The output shaft of a small robot arm's gearbox, driving a link at each end. Count z from its middle.

- Two plain bushes, bore 10, from z = ±10 to ±14.
- Links from ±14.5 to ±24, with square sockets of 6.95 mm, each kept on by an M4 screw.
- A worm wheel, bore 12.03, from −3 to 3. It must slip on overload: it is squeezed between the shaft and a 28 mm plate, 1.2 thick, by two disc springs (2.15 together) and an M12 × 1 nut, 2.5 thick.
- An angle sensor's rotor from −9.5 to −5.5. The rotor's hole is 12.02 mm with flats 10.52 apart, the plate's 12.2 mm with flats 10.7 apart; both must turn with the shaft.

The springs press with up to 1720 N. Slip comes at up to 2.2 N m, and one link may take it all. Light frost; the wheel may be plastic. Six a year.

The wheel needs a face to slip on, so the shaft has a 28 mm flange from z = −5 to −3. It is 2 mm thick: 1720 N / (π × 12 × 2 mm²) = 23 MPa in shear at its root. Bending loads it far more: with the whole force at its rim, a ring held at its 12 mm root has 0.93 × 1720 N / (2 mm)² = 400 MPa there. 7075-T6 yields at about 500 MPa, so it suits, turned in one piece and hard anodised against wear in the bushes.

Journals are 9.95 mm. A 7 mm square, 9.9 mm over its corners, is the largest they hold. At 2.2 N m it has about 34 MPa of shear, allowing for the M4 thread inside. The squares press into their sockets, so the joint has no play there.

The middle is 12 mm in diameter and ends 0.1 mm short of each bush. Under the wheel it is turned down to 11.95 mm, to leave room for the anodising and for a plastic wheel to shrink in frost. Beyond the wheel it is threaded for the nut. Flats 10.5 mm apart on both sides key plate and rotor.

The model, in FreeCAD:

```python
"""Joint shaft."""

import FreeCAD as App
import Part
from FreeCAD import Vector

WHEEL_FACE = 6
BUSH_BORE = 10
BUSH_Z = 11
SHAFT_D, SHAFT_SEAT_D, SHAFT_SEAT_Z, SHAFT_FLATS = BUSH_BORE - 0.05, 12, BUSH_Z - 1.1, 10.5  # the seat ends in M12 x 1
SHAFT_SQUARE = 7
SQUARE_FROM = 14.5
SHAFT_END = 24
SHAFT_THREAD = 9
CLUTCH_D = 28
CLUTCH_FLANGE = 2
WHEEL_SEAT_D, WHEEL_SEAT_L = SHAFT_SEAT_D - 0.05, WHEEL_FACE + 1  # leaves room for the hard anodising, and for an acetal wheel to shrink in frost
Z = Vector(0, 0, 1)
SIDES = 1, -1


def block(xs, ys, zs):
    """A box between its limits."""
    limits = xs, ys, zs
    return Part.makeBox(*(abs(b - a) for a, b in limits), Vector(*(min(pair) for pair in limits)))


def blind_hole(d, depth, core, further, way, at):
    """A thread or a reamed bore; the drill before it goes further, and leaves its point."""
    hole = Part.makeCylinder(d / 2, depth, at, way)
    drill = Part.makeCylinder(core / 2, depth + further, at, way)
    point = Part.makeCone(core / 2, 0, 0.3 * core, at + way * (depth + further), way)
    return hole.multiFuse([drill, point])


def tapped_hole(d, pitch, depth, way, at):
    return blind_hole(d, depth, d - pitch, 3 * pitch, way, at)


SHAFT_FLANGE_Z = -WHEEL_FACE / 2 - CLUTCH_FLANGE, -WHEEL_FACE / 2
SHAFT_FLAT_Z = {1: WHEEL_FACE / 2 - 0.2, -1: SHAFT_FLANGE_Z[0] - 0.3}
start = -SHAFT_END
end = SHAFT_END
squares = SIDES

# half section of the turned shaft: radius, z
profile = [
    (0, start),
    (SHAFT_D / 2 - 0.5, start),
    (SHAFT_D / 2, start + 0.5),
    (SHAFT_D / 2, -SHAFT_SEAT_Z),
    (SHAFT_SEAT_D / 2 - 0.3, -SHAFT_SEAT_Z),
    (SHAFT_SEAT_D / 2, -SHAFT_SEAT_Z + 0.3),
    (SHAFT_SEAT_D / 2, SHAFT_FLANGE_Z[0]),
    (CLUTCH_D / 2, SHAFT_FLANGE_Z[0]),
    (CLUTCH_D / 2, SHAFT_FLANGE_Z[1]),
    (WHEEL_SEAT_D / 2, SHAFT_FLANGE_Z[1]),
    (WHEEL_SEAT_D / 2, SHAFT_FLANGE_Z[1] + WHEEL_SEAT_L),
    (SHAFT_SEAT_D / 2, SHAFT_FLANGE_Z[1] + WHEEL_SEAT_L),
    (SHAFT_SEAT_D / 2, SHAFT_SEAT_Z - 0.3),
    (SHAFT_SEAT_D / 2 - 0.3, SHAFT_SEAT_Z),
    (SHAFT_D / 2, SHAFT_SEAT_Z),
    (SHAFT_D / 2, end - 0.5),
    (SHAFT_D / 2 - 0.5, end),
    (0, end),
]
points = [Vector(r, 0, z) for r, z in profile]
shaft = Part.Face(Part.makePolygon(points + points[:1])).revolve(Vector(0, 0, 0), Z, 360)

for side, z in SHAFT_FLAT_Z.items():
    for flat in SIDES:
        shaft = shaft.cut(block((-CLUTCH_D, CLUTCH_D), (flat * SHAFT_FLATS / 2, flat * CLUTCH_D), (z, side * SHAFT_END)))

for side in squares:
    zs = side * SQUARE_FROM, side * (SQUARE_FROM + SHAFT_END)
    around = block((-SHAFT_D, SHAFT_D), (-SHAFT_D, SHAFT_D), zs)
    half = SHAFT_SQUARE / 2
    shaft = shaft.cut(around.cut(block((-half, half), (-half, half), zs)))
    shaft = shaft.cut(tapped_hole(4, 0.7, SHAFT_THREAD, Z * -side, Vector(0, 0, side * end)))

result = shaft.removeSplitter()
Part.show(result)
```
